- Outer skin of the water space behind a vacuum chamber. Datum: chamber's axis; places are y/z in mm, seen from behind.
- Edges meet the side jackets' inner faces at y = ±350 and the roof and floor jackets' at z = ±345.
- Inside: stays, 20 wide and 600 high, at y = −200, 0 and 200. They are in place first, and can then be reached only from outside.
- Outside: ribs 5 thick at y = ±200 and z = −185, 15 and 215, and light posts for cable guards.
- Tubes pass through, watertight, into the inner wall: 127 diameter at −110/−255; 28 at 55/−125; 20 at −128/−43 and 64/−43; 30 at 160/−248.5, 248.5/−160, −160/248.5, 160/180 and −160/180.
- Water presses outward with up to 0.25 MPa.
- One per oven, 25 a year.

This plate shuts the water space, so its inside can't be welded once it is on. I laser-cut it from 5 mm 304L, 700 × 690, with three slots of 5 × 580 over the stays. The weld fills each slot from outside, with the stay as its backing.

Seams and ribs divide the plate into bays about 195 square. As a plate held at its edges, a bay sees 0.31 × 0.25 × 195² / 5² = 118 MPa, against a yield of about 170. At 4 mm it would be 184 MPa, so 5 is the least usual thickness that holds.

The nine ports are bored 0.2 over their tubes, through jacket and inner wall together after welding. Cut beforehand, the two sets of holes would be pulled out of line by the weld heat, and the tubes would need loose holes that are hard to seal.

The outer ribs at y = ±200 stand on the filled slots, directly over their stays.

The model, in CadQuery:

```python
"""Back jacket, laid flat: x and y are the chamber's y and z, and z runs outward from the plate's inner face."""

import cadquery as cq

KF = {16: (30, 17.2, 20, 16, 18), 25: (40, 26.2, 28, 24, 28)}  # ISO 2861: flange, recess, tube, bore, O-ring bore
SHELL_W = 710
SHELL_H = 700
RIB_T = 5
RIB_PITCH = 200
RIB_PLAY = 0.2
SPINE_YS = [k * RIB_PITCH for k in (-1, 0, 1)]
JACKET_T = 5
SEAM_L = 580
HEADER_D = 127
HEADER_Y = -110
HEADER_Z = -255
PROBES = [(-128, -43), (64, -43)]
SENSOR_PORT = (55, -125)
ELEMENT_R = 248
STRIP_T = 0.5
LEG_PITCH = 64
OUTER_V = 2.5 * LEG_PITCH
BACK_TAIL = 180
LEAD_R = ELEMENT_R + STRIP_T
POWER_PORTS = [(OUTER_V, -LEAD_R), (LEAD_R, -OUTER_V), (-OUTER_V, LEAD_R), (OUTER_V, BACK_TAIL), (-OUTER_V, BACK_TAIL)]
HOUSING_D = 30

result = (
    cq.Workplane("XY")
    .box(SHELL_W - 2 * JACKET_T, SHELL_H - 2 * JACKET_T, JACKET_T, centered=(True, True, False))
    .faces(">Z")
    .workplane(origin=(0, 0, 0))
    .pushPoints([(HEADER_Y, HEADER_Z)])
    .hole(HEADER_D + RIB_PLAY)
    .pushPoints([SENSOR_PORT])
    .hole(KF[25][2] + RIB_PLAY)
    .pushPoints(PROBES)
    .hole(KF[16][2] + RIB_PLAY)
    .pushPoints(POWER_PORTS)
    .hole(HOUSING_D + RIB_PLAY)
    .pushPoints([(y, 0) for y in SPINE_YS])
    .rect(RIB_T, SEAM_L)
    .cutThruAll()
)
```
